A circuit board at the tail of a robot's turning column keeps the position counters alive while the power is off. It needs a housing that turns with the column.

- Mounting: an upright machined face with four M8 threads, 22 mm apart across and 28 mm apart in height. The datum is the lower pair. Nothing may reach behind the plane of this face.
- Board: 84 × 60 mm, with M3 screws on 74 × 50 mm.
- Battery case: 64 × 56 mm and 50 mm tall, with an M20 neck on top. Its cells are changed without opening the housing.
- Leads arrive from the column's side, in two push-in grommets for 25 mm holes.
- The board must be reached from the side of the robot.
- Hosed down, IP65. 400 a year.

Housing, mounting leg and screw bosses come in one piece if cast, so only the lid, the grommets and the battery's neck need sealing. At 400 a year a sand pattern is affordable, and A356 keeps it light.

A 20 mm thick leg takes the four M8 screws. The box starts 51 mm above the lower pair, so the battery hangs beneath it, beside the leg, and screws into the floor from outside. It is fitted after the leg's screws, which lie behind it.

The box is open to one side. Its mouth is 124 × 96 mm, which leaves room round the board for four corner posts with M5 threads for a lid. One core with 1.5° of draft forms the whole room. The back is 5 mm thick.

Four bosses hold the board 9 mm off the back. They are milled level from the open side, in the same direction as the rim.

Both 25 mm lead holes go through the wall that faces the column.

CAD program (build123d, mm):

```python
"""Junction box.

The origin is on the column's turning axis, z up. The mounting face is x = -196, the lower pair of M8 screws is at y = 14 and 36, z = 222, and the box is open toward -y."""

import math
from functools import cache
from types import SimpleNamespace as Sizes
from typing import NamedTuple
from build123d import *

WAYS = {"+X": Vector(1, 0, 0), "-X": Vector(-1, 0, 0), "+Y": Vector(0, 1, 0), "-Y": Vector(0, -1, 0), "+Z": Vector(0, 0, 1), "-Z": Vector(0, 0, -1)}
PITCH = {3: 0.5, 4: 0.7, 5: 0.8, 6: 1, 8: 1.25, 10: 1.5, 12: 1.75, 16: 2, 20: 2.5}  # ISO 261 coarse
CLEAR = {3: 3.4, 4: 4.5, 5: 5.5, 6: 6.6, 8: 9, 10: 11, 12: 13.5, 16: 17.5, 20: 22}  # ISO 273 medium
STOCK = 3  # left on cast faces that are machined
DRAFT = 1.5
DOWN = (Align.CENTER, Align.CENTER, Align.MAX)


class Holes(NamedTuple):
    """Like holes: their mouths, and the way that these look. kind: through, blind, tap, tap through, ream, ream through or bore. sink: a counterbore.

    turn: the angle at which a diamond pin is set in them."""
    at: list
    way: str
    d: float
    depth: float
    kind: str = "through"
    sink: tuple = (0, 0)
    turn: float = 0


class Seat(NamedTuple):
    """A milled seat, round (size: its diameter) or oblong (length, width, corner radius). It is cleared `over` its mouth too: depth 0 is a face."""
    at: list
    way: str
    size: float | tuple
    depth: float
    lead: float = 0
    over: float = 0


def face(at, way):
    return Plane(origin=at, x_dir={"X": (0, 1, 0), "Y": (1, 0, 0), "Z": (1, 0, 0)}.get(way[1]), z_dir=WAYS[way])


def polar(r, angle):
    return r * math.cos(math.radians(angle)), r * math.sin(math.radians(angle))


def ring(at, way, circle, count, start=0):
    """Points on a bolt circle: so many at even steps, or at a list of angles."""
    angles = [start + 360 * k / count for k in range(count)] if isinstance(count, int) else count
    return [face(at, way).from_local_coords(polar(circle / 2, a)) for a in angles]


def grid(xs, ys, zs):
    return [(x, y, z) for x in xs for y in ys for z in zs]


def row(pitch, count, middle=0):
    return [middle + pitch * (k - (count - 1) / 2) for k in range(count)]


def moved(points, x=0, y=0, z=0):
    return [Vector(p) + Vector(x, y, z) for p in points]


BUSH = Sizes(shank=25, collar=30, length=8.5, tight=0.6, plug=15)
J1 = Sizes(outer=340, circle=316, count=18, seat=110, flange=22, body=292, core=268, carrier=280, low=60, floor=140, top=166, rim=224, bolt_circle=250,
           module=1.5, teeth=40, centre_teeth=64, pins=64, crank=36, gears=(142, 154), dowel=(316, 180, 8), out_dowel=(256, 292, 8),
           drain=(120, 92), seals=(80, 104),  # the angle and height of the case's drain hole, and the O-rings on both sides of it
           torque=2000, name="hollow cycloidal reducer, 2000 N m, with angular-contact main bearings for 8800 N m of tilt and oil seal", grams=(9000, 35000, 900))
J1.crank_r = J1.module * (J1.teeth + J1.centre_teeth) / 2
WAYS["drain"] = Vector(polar(1, J1.drain[0]))
BOX_PAD_X = -196
BOX_BOLTS = grid([BOX_PAD_X], (14, 36), (222, 250))
SKIRT_PORTS = {"pinion": (124, 50), "wheel": (62, 84)}  # grease ports of the column, not of this part: angle, wall
WAYS.update({name: Vector(polar(1, angle)) for name, (angle, _) in SKIRT_PORTS.items()})
WAYS["eye"] = ring((0, 0, 0), "-Y", 2, [120])[0]
JBOX = Sizes(x=(-332, BOX_PAD_X), y=(-30, 50), z=(272, 380), wall=5, leg=(20, 208), corner=10)
JBOX_MID = (sum(JBOX.x) / 2, sum(JBOX.z) / 2)
JBOX_SIZE = (JBOX.x[1] - JBOX.x[0], JBOX.z[1] - JBOX.z[0])
JBOX_LID_SCREWS = [(x, z) for x in row(JBOX_SIZE[0] - 18, 2) for z in row(JBOX_SIZE[1] - 18, 2)]
BOARD_HOLES = [(x, y) for x in row(74, 2) for y in row(50, 2)]
BOARD_Y = 36
BATTERY = Sizes(size=(64, 56, 50), at=(-292, 14, JBOX.z[0] + 1), neck=20)
JBOX_HOLES = Holes(moved(BOX_BOLTS, x=-JBOX.leg[0]), "-X", CLEAR[8], JBOX.leg[0])
JBOX_ENTRY = Holes([(BOX_PAD_X, -12, z) for z in (306, 338)], "+X", BUSH.shank, 12)
JBOX_CUTS = [Seat([(JBOX_MID[0], JBOX.y[0], 295)], "-Y", (160, 200, 0), 0, over=8),
             Seat([(JBOX_MID[0] + x, BOARD_Y, JBOX_MID[1] + z) for x, z in BOARD_HOLES], "-Y", 22, 0, over=4),
             Seat([(BOX_PAD_X + 12, JBOX.y[1] + 0.5, 295)], "-Y", (24, 210, 10), 0, over=82),
             Seat([(BOX_PAD_X - JBOX.leg[0] - 70, JBOX.y[1] + 0.5, BATTERY.at[2] - 45)], "-Y", (140, 90, 10), 0, over=82),
             Holes([(JBOX_MID[0] + x, JBOX.y[0], JBOX_MID[1] + z) for x, z in JBOX_LID_SCREWS], "-Y", 5, 11, "tap"),
             Holes([(JBOX_MID[0] + x, BOARD_Y, JBOX_MID[1] + z) for x, z in BOARD_HOLES], "-Y", 3, 8, "tap"),
             JBOX_HOLES, JBOX_ENTRY, Holes([BATTERY.at], "-Z", BATTERY.neck, 10, "tap through")]
WAYS["inlet"], WAYS["vent"] = ring((0, 0, 0), "-Y", 2, [101, 210])


def revolved(profile, at=(0, 0, 0), way="+Z", arc=360):
    """A profile of (radius, height) turned about the way through at; a third number rounds that corner."""
    plane = face(at, way)
    with BuildPart() as part:
        with BuildSketch(Plane(origin=at, x_dir=plane.x_dir, z_dir=-plane.y_dir)) as outline:
            with BuildLine():
                Polyline(*[p[:2] for p in profile], close=True)
            make_face()
            for r, z, radius in (p for p in profile if len(p) == 3):
                fillet(outline.vertices().sort_by_distance((r, z))[0], radius)
        revolve(axis=Axis(at, plane.z_dir), revolution_arc=arc)
    return part.part


def slab(size, z0, z1, at=(0, 0, 0), way="+Z", draft=0):
    """An oblong (length, width, corner radius) drawn from z0 to z1 along the way; with draft it narrows from z0 on."""
    length, width, corner = size
    with BuildPart() as part:
        with BuildSketch(face(at, way).offset(z0)):
            RectangleRounded(length, width, corner) if corner else Rectangle(length, width)
        extrude(amount=z1 - z0, taper=draft)
    return part.part


def drilled_depth(holes):
    """How deep the drill goes at its full diameter."""
    return holes.depth + (3 * PITCH[holes.d] if holes.kind == "tap" else 0)


def core_drill(holes):
    """The drill that goes before a tap or a reamer."""
    return round(holes.d - PITCH[holes.d] + 0.01, 1) if "tap" in holes.kind else holes.d - 0.1 if "ream" in holes.kind else holes.d


def cutter(cut):
    """What one hole or seat takes away, its mouth at the origin."""
    with BuildPart() as tool:
        if isinstance(cut, Holes):
            with Locations((0, 0, 1)):
                Cylinder(cut.d / 2, cut.depth + 1, align=DOWN)
                if cut.sink[0]:
                    Cylinder(cut.sink[0] / 2, cut.sink[1] + 1, align=DOWN)
            if cut.kind == "tap":
                Cylinder(core_drill(cut) / 2, drilled_depth(cut), align=DOWN)
        else:
            with BuildSketch(Plane.XY.offset(-cut.depth)):
                if not isinstance(cut.size, tuple):
                    Circle(cut.size / 2)
                elif 2 * cut.size[2] == min(cut.size[:2]):
                    SlotOverall(max(cut.size[:2]), min(cut.size[:2]), rotation=90 * (cut.size[1] > cut.size[0]))
                else:
                    RectangleRounded(*cut.size) if cut.size[2] else Rectangle(*cut.size[:2])
            extrude(amount=cut.depth + cut.over)
            if cut.lead:
                Cone(cut.size / 2, cut.size / 2 + cut.lead, cut.lead, align=DOWN)
    return tool.part


def machine(cuts):
    """Takes seats and holes out of the part that is being built."""
    for cut in cuts:
        tool = cutter(cut)
        with Locations(*[face(p, cut.way) for p in cut.at]):
            add(tool, mode=Mode.SUBTRACT)


@cache
def junction_box_rooms():
    at, (y0, y1) = (JBOX_MID[0], 0, JBOX_MID[1]), JBOX.y
    with BuildPart() as room:
        with BuildSketch(face(at, "+Y").offset(y0 - STOCK)) as mouth:
            Rectangle(JBOX_SIZE[0] - 2 * JBOX.wall - 2, JBOX_SIZE[1] - 2 * JBOX.wall - 2)
            with Locations(*JBOX_LID_SCREWS):
                RectangleRounded(16, 16, 6, mode=Mode.SUBTRACT)
        extrude(amount=y1 - y0 + STOCK - JBOX.wall, taper=DRAFT)
        for x, z in BOARD_HOLES:
            add(revolved([(0, BOARD_Y - 2), (4.5, BOARD_Y - 2), (6, y1), (0, y1)], (at[0] + x, 0, at[2] + z), "+Y"), mode=Mode.SUBTRACT)
    return [room.part]


@cache
def junction_box_skin():
    at, (y0, y1) = (JBOX_MID[0], 0, JBOX_MID[1]), JBOX.y
    with BuildPart() as skin:
        add(slab((JBOX_SIZE[0] + 4, JBOX_SIZE[1] + 4, JBOX.corner), y0 - STOCK, y1, (at[0] + 2, 0, at[2] - 2), "+Y", DRAFT))
        fillet(skin.edges().group_by(Axis.Y)[-1], 4)
        add(slab((JBOX.leg[0] + 8, 68, 4), y0 - STOCK, y1 - 1, (BOX_PAD_X - JBOX.leg[0] / 2, 0, JBOX.leg[1] + 34), "+Y", DRAFT))
    return skin.part


blank = junction_box_skin()
cuts = JBOX_CUTS
rooms = junction_box_rooms()

with BuildPart() as part:
    add(blank)
    for room in rooms:
        add(room, mode=Mode.SUBTRACT)
    machine(cuts)

result = part.part
```
